A small laboratory robot stands loose on three of these, 120 degrees apart. Heights are from the floor, radii from the robot's vertical axis.

- Carry a 4 mm deck whose underside is at 154 mm and whose rounded corner ends at radius 80 mm.
- Let a 12 mm guide rod slide vertically through at radius 56 mm.
- Take four M4 x 14 screws, on a 32 mm circle round the rod at 45 degrees to the leg's line. They come down through a 6 mm bush flange and the deck.
- Keep the line between neighbouring toes at least 80 mm from the axis, and all feet within radius 190 mm.
- Stay clear of a frame that moves up and down inside radius 63 mm, up to a height of 122 mm.
- Carry 24 N at the toe.
- Dry indoor floor; 30 a year.

The leg has to reach out from under the deck, come down and end in a flat foot. One bent strip does all three, so I laser-cut it from S235, bend it at knee and heel, and powder coat it.

The toe is at radius 166 mm, which puts the tipping line at 166 × cos 60° = 83 mm. The knee is at 101 mm, well outside the moving frame, and the shank slopes at 75 degrees.

Thickness follows from the screws. Of their 14 mm, flange and deck use 10, so a tapped 4 mm leg takes the last 4 and needs no nuts. In a strip 25 mm wide, 24 N on an 86 mm lever gives 2,060 / 67 mm³ = 31 MPa, far below yield.

The head widens to a 24 mm radius, which leaves 6 mm of steel outside the screw holes. Its 14 mm hole clears the rod by 1 mm all round.

The model, in OpenSCAD:

```openscad
// Leg.

$fn = 96;

LEG_W = 25;
LEG_T = 4;
LEG_BEND_R = 4;
LEG_KNEE = 101;  // knee and toe from the axis
LEG_TOE = 166;
LEG_SLOPE = 75;
LEG_TOE_R = 6;
LEG_NECK_R = 10;
DECK_Z = 154;
PAD_R = 24;
ROD_R = 56;
ROD_PASS = 14;
BUSH_PCD = 32;

eps = 0.01;

LEG_HEEL = LEG_KNEE + (DECK_Z - LEG_T) / tan(LEG_SLOPE);

function arc(about, radius, from, to, steps = 24) =
    [for (k = [0:steps])
        let (angle = from + (to - from) * k / steps)
        about + radius * [cos(angle), sin(angle)]];

// Section of bent sheet, with both faces of a bend about one centre.
module bent_section() {
    outer_r = LEG_BEND_R + LEG_T;
    setback = (LEG_BEND_R + LEG_T / 2) * tan(LEG_SLOPE / 2);
    knee = [LEG_KNEE - setback, DECK_Z - outer_r];
    heel = [LEG_HEEL + setback, outer_r];
    polygon(concat(
        [[ROD_R, DECK_Z]],
        arc(knee, outer_r, 90, 90 - LEG_SLOPE),
        arc(heel, LEG_BEND_R, 270 - LEG_SLOPE, 270),
        [[LEG_TOE, LEG_T], [LEG_TOE, 0]],
        arc(heel, outer_r, 270, 270 - LEG_SLOPE),
        arc(knee, LEG_BEND_R, 90 - LEG_SLOPE, 90),
        [[ROD_R, DECK_Z - LEG_T]]
    ));
}

// The strip from above, with its rounded toe.
module strip_outline() {
    hull() {
        translate([ROD_R - eps, -LEG_W / 2])
            square([LEG_KNEE - ROD_R, LEG_W]);
        for (side = [-1, 1])
            translate([LEG_TOE - LEG_TOE_R, side * (LEG_W / 2 - LEG_TOE_R)])
                circle(LEG_TOE_R);
    }
}

// The round head of a leg, blended into the strip.
module leg_head() {
    translate([ROD_R, 0])
        offset(r = -LEG_NECK_R) offset(delta = LEG_NECK_R) {
            circle(PAD_R);
            translate([0, -LEG_W / 2])
                square([PAD_R + LEG_NECK_R, LEG_W]);
        }
}

module leg() {
    difference() {
        union() {
            intersection() {
                rotate([90, 0, 0])
                    linear_extrude(LEG_W + 2 * eps, center = true)
                        bent_section();
                translate([0, 0, -eps])
                    linear_extrude(DECK_Z + 2 * eps)
                        strip_outline();
            }
            translate([0, 0, DECK_Z - LEG_T])
                linear_extrude(LEG_T)
                    leg_head();
        }
        translate([ROD_R, 0, DECK_Z - LEG_T - eps]) {
            cylinder(h = LEG_T + 2 * eps, r = ROD_PASS / 2);
            for (angle = [45:90:315])
                rotate([0, 0, angle])
                    translate([BUSH_PCD / 2, 0, 0])
                        cylinder(h = LEG_T + 2 * eps, r = 4 / 2);  // M4
        }
    }
}

leg();
```
